A servo horn with the 25-tooth, 4.8 mm spline and an M2.5 screw is driven by this shaft, which carries 0.57 N m at stall and a side pull of 57 N. Heights start at the underside of the output gear: the gear's hub ends at 4.7 mm and has a 3.6 mm hole with two flats 3 mm apart; a ball bearing of 4 mm bore lies on it up to 6.7 mm; and the case ends at 7.35 mm with a 6 mm opening, above which the horn needs 3 mm of spline. A hardened 2 mm spindle, the lower journal, enters 4 mm from below; the yearly number is 20,000, used dry but open to the air.

Drawn spline rod in brass C360 brings the 25 teeth with it, so the rest is turning, two milled flats, a reamed socket and a tapped hole. Nickel plating protects the open end.

The spline is 4.8 mm across and takes the top 3 mm, with a 0.3 mm chamfer at its tip. Below it the neck is 4.3 mm, just under the spline's 4.35 mm root, and gives the bearing a shoulder. The journal is 4 mm. The gear's seat is 3.61 mm with flats 3.01 mm apart, a light press in which the flats carry the torque.

The weakest section is at the flats round the spindle's socket. Taken as a 3 mm tube with a 2 mm bore, it sees 570 x 1.5 / 6.4 = about 134 MPa in shear, which hard-drawn brass can take.

A 1.7 mm pilot hole leaves a step at the end of the 4 mm socket, and the spindle is pressed against it. The M2.5 thread is 5 mm deep and ends above that step.

The model, in FreeCAD:

```python
"""Output shaft. z = 0 is the lower end, flush with the output gear."""

from math import cos, pi, radians, sin, tan
import FreeCAD as App
import Part
from FreeCAD import Vector

HEIGHT = 30
TURRET_LIP = 0.65
LEAD_IN = 0.3
WHEEL_Z = [16.55, 17.6, 18.85, 20.4, 22.65]
LIGHT_PRESS = 0.01
SPLINE_TEETH, SPLINE_D, SPLINE_ROOT_D, SPLINE_LAND = 25, 4.8, 4.35, 0.2  # land: a tip's or root's share of the pitch
SPLINE_Z, TIP_Z, TIP_CHAMFER = 30.5, 33.5, 0.3
NECK_D = 4.3
HORN_SCREW_D, HORN_SCREW_PITCH, HORN_SCREW_DEEP, HORN_DRILL_DEEP, HORN_MOUTH_D = 2.5, 0.45, 5, 5.7, 3  # depths
BEARING_BORE = 4
BEARING_WIDE = 2
SEAT_D = 3.6
SEAT_FLATS = 3
SPINDLE_D = 2
SOCKET_DEEP, SOCKET_PILOT_D = 4, 1.7
BEARING_Z = HEIGHT - TURRET_LIP - BEARING_WIDE


def polar(radius, angle, z):
    return Vector(radius * cos(angle), radius * sin(angle), z)


def spline_outline(z):
    corners = [(d / 2, middle + side * SPLINE_LAND / 2) for d, middle in ((SPLINE_D, 0), (SPLINE_ROOT_D, 0.5)) for side in (-1, 1)]
    points = [polar(r, 2 * pi * (k + share) / SPLINE_TEETH, z) for k in range(SPLINE_TEETH) for r, share in corners]
    return Part.Face(Part.makePolygon(points + points[:1]))


def socket(diameter, deep, mouth=LEAD_IN):
    """A hole that runs up from z = 0, with a lead-in at its mouth."""
    hole = Part.makeCylinder(diameter / 2, deep)
    cone = Part.makeCone(diameter / 2 + mouth * tan(radians(30)), diameter / 2, mouth)
    return hole.fuse(cone).removeSplitter()


seat_top, neck, spline, tip = (z - WHEEL_Z[4] for z in (BEARING_Z, BEARING_Z + BEARING_WIDE, SPLINE_Z, TIP_Z))
seat_r = (SEAT_D + LIGHT_PRESS) / 2
profile = [
    (0, 0), (seat_r - LEAD_IN, 0), (seat_r, LEAD_IN), (seat_r, seat_top), (BEARING_BORE / 2, seat_top), (BEARING_BORE / 2, neck),
    (NECK_D / 2, neck), (NECK_D / 2, spline), (0, spline), (0, 0),
]
face = Part.Face(Part.makePolygon([Vector(0, r, z) for r, z in profile]))
shaft = face.revolve(Vector(0, 0, 0), Vector(0, 0, 1), 360)

# Flats for the gear, and the socket whose step the spindle is pressed against
flat = (SEAT_FLATS + LIGHT_PRESS) / 2
for y in (flat, -flat - SEAT_D):
    shaft = shaft.cut(Part.makeBox(SEAT_D, SEAT_D, seat_top, Vector(-SEAT_D / 2, y, 0)))

# Spline, with its tip chamfered by a cone
teeth = spline_outline(spline).extrude(Vector(0, 0, tip - spline))
tip_r = SPLINE_D / 2 - TIP_CHAMFER
teeth = teeth.common(Part.makeCone(tip_r + tip - spline, tip_r, tip - spline, Vector(0, 0, spline)))
shaft = shaft.fuse(teeth).removeSplitter()

shaft = shaft.cut(socket(SPINDLE_D, SOCKET_DEEP))
shaft = shaft.cut(Part.makeCylinder(SOCKET_PILOT_D / 2, tip))

# Thread for the horn screw
sink = (HORN_MOUTH_D - HORN_SCREW_D) / 2  # 90 degree countersink
shaft = shaft.cut(Part.makeCylinder(HORN_SCREW_D / 2, HORN_SCREW_DEEP, Vector(0, 0, tip - HORN_SCREW_DEEP)))
shaft = shaft.cut(Part.makeCone(HORN_SCREW_D / 2, HORN_MOUTH_D / 2, sink, Vector(0, 0, tip - sink)))
shaft = shaft.cut(Part.makeCylinder((HORN_SCREW_D - HORN_SCREW_PITCH) / 2, HORN_DRILL_DEEP, Vector(0, 0, tip - HORN_DRILL_DEEP)))

result = shaft.removeSplitter()
Part.show(result)
```
